A robot's forearm leaves its elbow joint at a right angle. Design the bend between them. The origin is the centre of the joint-side rim, with z toward the joint. The forearm-side rim has its centre at x −64, z −48.5 and faces −x. Sizes in mm.

- Joint side: plate 109.88 across, 6 deep; twelve M4 × 12 screws on a 98 circle, first at 8° from +x toward +y. Neighbour 116 across.
- Forearm side: plate 79.88 across, 6 deep; eight M4 × 12 screws on a 68 circle, first at 14.5° from −z toward −y. Neighbour 86 across.
- At each rim a radial M3 locating screw, 4 below it: at +x and at −z.

Each M4 pulls with 4.5 kN. Peak torques are 204 N m about z and about 400 N m about y. Four wires, 1.6 mm at most, pass through. It is exposed to splash and knocks. 1,000 a year.

A hollow bend that shrinks from 116 to 86 mm is a natural casting. I choose A356 in a metal die, as 1,000 a year repays it. The inside is wider in the bend than at either mouth, so a metal core could not be drawn out; a sand core forms it.

The ends are thick, about 16 mm before machining, because each has to hold a socket and a circle of M4 threads, cut 7.5 mm deep. Between them the hollow swells and shifts toward the outside of the bend. That thins the outer wall to about 6 mm and saves weight, while the inner corner, where the bending load crowds together, keeps about 18 mm.

A short straight collar of 3 mm at each end gives the neighbours a clean round edge to meet. Both sockets are machined after casting, so their right angle doesn't depend on the die. The wires have an opening of 55 mm at the narrowest, far more than they need.

CAD program (CadQuery, mm):

```python
"""Elbow."""

import math
import cadquery as cq

ELBOW_OFFSET = 123.5
PITCH = {2: 0.4, 2.5: 0.45, 3: 0.5, 4: 0.7, 5: 0.8, 6: 1, 8: 1.25}
TAP_DRILL = {2: 1.6, 2.5: 2.05, 3: 2.5, 4: 3.3, 5: 4.2, 6: 5, 8: 6.8}
LEAD = 0.5
MEDIUM_PORT = dict(d=116, socket=110, deep=6, pcd=98, count=12, m=4, length=12, phase=8)
FOREARM_PORT = dict(d=86, socket=80, deep=6, pcd=68, count=8, m=4, length=12, phase=14.5)
LOCK_SCREW, LOCK_RISE = 3, 2  # the radial screw, and its height over the socket's floor

MEDIUM = dict(seam=12)
MEDIUM_SHELL = dict(front=63)
ELBOW_DROP = ELBOW_OFFSET - MEDIUM_SHELL["front"] - MEDIUM["seam"]  # socket's rim to the forearm's axis
ELBOW_REACH = 64
ELBOW_ROWS = [(0, 58, 42, 0), (15, 57.5, 43.5, 2), (30, 55.5, 43, 5), (45, 52, 40, 6), (60, 48, 35, 5), (75, 44.5, 30.5, 2), (90, 43, 27.5, 0)]  # angle, outer and inner radius, shift of the inner


def thread_depth(m, engaged):
    return math.ceil(2 * (engaged + 1.5 * PITCH[m])) / 2


def core_depth(m, deep):
    return deep + math.ceil(4 * PITCH[m]) / 2


def coupling_thread(p):
    return thread_depth(p["m"], p["length"] - p["deep"])


def tapped(p):
    """Blind tapped holes: the thread, and the core hole under it."""
    m, deep = p["m"], coupling_thread(p)
    places = cq.Workplane("XY", origin=(0, 0, -p["deep"])).polarArray(p["pcd"] / 2, p["phase"], 360, p["count"])
    threads = places.circle(m / 2).extrude(-deep)
    cores = (
        cq.Workplane("XY", origin=(0, 0, -p["deep"]))
        .polarArray(p["pcd"] / 2, p["phase"], 360, p["count"])
        .circle(TAP_DRILL[m] / 2)
        .extrude(-core_depth(m, deep))
    )
    return threads.union(cores)


def socket(plane, p):
    """All that is cut for a port: recess, tapped holes and the radial screw's hole."""
    r, deep = p["socket"] / 2, p["deep"]
    recess = (
        cq.Workplane("XZ")
        .polyline([(0, 0), (r + LEAD, 0), (r, -LEAD), (r, -deep), (0, -deep)])
        .close()
        .revolve(360, (0, 0, 0), (0, 1, 0))
    )
    lock = (
        cq.Workplane("YZ", origin=(p["d"] / 2, 0, LOCK_RISE - deep))
        .circle(LOCK_SCREW / 2)
        .extrude(-((p["d"] - p["socket"]) / 2 + 1))
    )
    return cq.Workplane(obj=recess.union(tapped(p)).union(lock).val().moved(plane.location))


ELBOW_PORT = cq.Plane(origin=(-ELBOW_REACH, 0, -ELBOW_DROP), xDir=(0, 0, -1), normal=(-1, 0, 0))
ELBOW_COLLAR = 3


def elbow_loft(column, stock=0):
    """The bend, through circles on planes that fan out from its inner corner, with a straight collar at each end."""
    corner = cq.Vector(ELBOW_COLLAR - ELBOW_REACH, 0, -ELBOW_COLLAR)
    circles = []
    for row in ELBOW_ROWS:
        angle = math.radians(row[0])
        share = math.sin(angle) ** 2
        arm = row[1] + (ELBOW_REACH - ELBOW_COLLAR - ELBOW_ROWS[0][1]) * (1 - share) + (ELBOW_DROP - ELBOW_COLLAR - ELBOW_ROWS[-1][1]) * share
        out = cq.Vector(math.cos(angle), 0, -math.sin(angle))
        shift, seam = (0, out * -1) if column == 1 else (row[3], out)
        plane = cq.Plane(origin=corner + out * (arm + shift), xDir=seam, normal=out.cross(cq.Vector(0, 1, 0)))
        circles.append(cq.Workplane(plane).circle(row[column]))
    bend = cq.Workplane(obj=cq.Solid.makeLoft([circle.val() for circle in circles]))
    return (
        bend
        .union(circles[0].extrude(ELBOW_COLLAR + stock))
        .union(circles[-1].extrude(-(ELBOW_COLLAR + stock)))
    )


result = (
    elbow_loft(1)
    .cut(elbow_loft(2, 1))
    .cut(socket(cq.Plane.XY(), MEDIUM_PORT))
    .cut(socket(ELBOW_PORT, FOREARM_PORT))
)
```
